- Carries the bar that guides a filling nozzle, and hangs from a robot's tool plate.
- Datum: centreline, and the axis of the guide bar's two threads.
- Guide bar: 9 mm thick, its back flat against this plate's front; M4 threads at ±25, 11.5 deep.
- Tool plate behind, lower edge at height 25.5: M4 threads at ±31, height 138.5, and on the centreline at 45.5, 65.5 and 85.5.
- It should also mount 20 mm higher, for taller bottles.
- The tool plate's own M5 screws, in counterbores 10 mm across, stand at ±47.5 and must stay reachable.
- Load: 2 kg, 13 mm ahead of the front face.
- Drips and daily wiping. One per robot, 300 robots a year.

With 2 kg on so short an arm, any plate is strong enough; reach and access shape this one. It is 155 mm long, from 9.5 mm below the guide bar's threads to 7 mm above the top screws. At 76 mm wide it leaves 4.5 mm to the M5 counterbores on each side, so the tool plate comes off without stripping the nozzle.

For the higher mounting I add a fourth hole on the centreline, 20 mm below the others. Raised one step, three screws in line hold the plate and the upper pair is left out. That position resists twisting less, which I accept for occasional use.

It is milled from 6061, 10 mm thick, with outline and holes in one clamping from the front and the back faced off last. The M4 heads are sunk 4.2 mm, so a cloth passes over them. It doesn't reach into the 0.5 mm gap round each head, the sockets or the holes left empty: these catch drips and need a fine brush, whose bristles enter the gap. The guide bar's screws pass from behind through two 4.5 mm holes. A shallow recess, 52 × 13 mm, lies between the upper screws.

The model, in FreeCAD:

```python
"""Nozzle plate. x runs from the centreline, y up from the lower edge, which lies 9.5 below the guide bar's threads, and z forward from the back.
The heights in HOLDER_ZS, HOLDER_SCREWS, HOLDER_SPARE_Z and BAR_Z are counted from the bench."""

import FreeCAD as App
import Part
from FreeCAD import Vector

DOWN = Vector(0, 0, -1)
SIDES = (1, -1)
CLEARANCE = {3: 3.4, 4: 4.5, 5: 5.5, 6: 6.6}
COUNTERBORE = {3: 6, 4: 8, 5: 10}
SINK = {3: 3.2, 4: 4.2, 5: 5.2}  # counterbore depth that hides a cap head
PLATE_T = 10
HOLDER_W, HOLDER_ZS, HOLDER_SCREWS, HOLDER_SPARE_Z = 76, (325, 480), ((31, 473), (-31, 473), (0, 420), (0, 400), (0, 380)), 360
HOLDER_RECESS = (52, 13, 1)
BAR_T = 9
BAR_Z = 330
BAR_SCREW_X = 25


def drilled(points, way, d, deep):
    return [Part.makeCylinder(d / 2, deep, Vector(*p), way) for p in points]


def counterbored(points, way, m, deep):
    return drilled(points, way, COUNTERBORE[m], SINK[m]) + drilled(points, way, CLEARANCE[m], deep)


def slab(xs, ys, zs, radius):
    """A block between three pairs of coordinates, with its upright corners rounded."""
    box = Part.makeBox(xs[1] - xs[0], ys[1] - ys[0], zs[1] - zs[0], Vector(xs[0], ys[0], zs[0]))
    upright = [e for e in box.Edges if abs(e.tangentAt(e.FirstParameter).z) > 0.9]
    return box.makeFillet(radius, upright)


low, (wide, tall, deep) = HOLDER_ZS[0], HOLDER_RECESS
top = HOLDER_SCREWS[0][1] + 4 - low
plate = slab((-HOLDER_W / 2, HOLDER_W / 2), (0, HOLDER_ZS[1] - low), (0, PLATE_T), 1)
plate = plate.cut(slab((-wide / 2, wide / 2), (top - tall, top), (PLATE_T - deep, PLATE_T), 3.5))
holes = counterbored([(x, z - low, PLATE_T) for x, z in (*HOLDER_SCREWS, (0, HOLDER_SPARE_Z))], DOWN, 4, PLATE_T)
holes += drilled([(s * BAR_SCREW_X, BAR_Z + BAR_T / 2 - low, PLATE_T) for s in SIDES], DOWN, CLEARANCE[4], PLATE_T)
for hole in holes:
    plate = plate.cut(hole)

result = plate.removeSplitter()
Part.show(result)
```
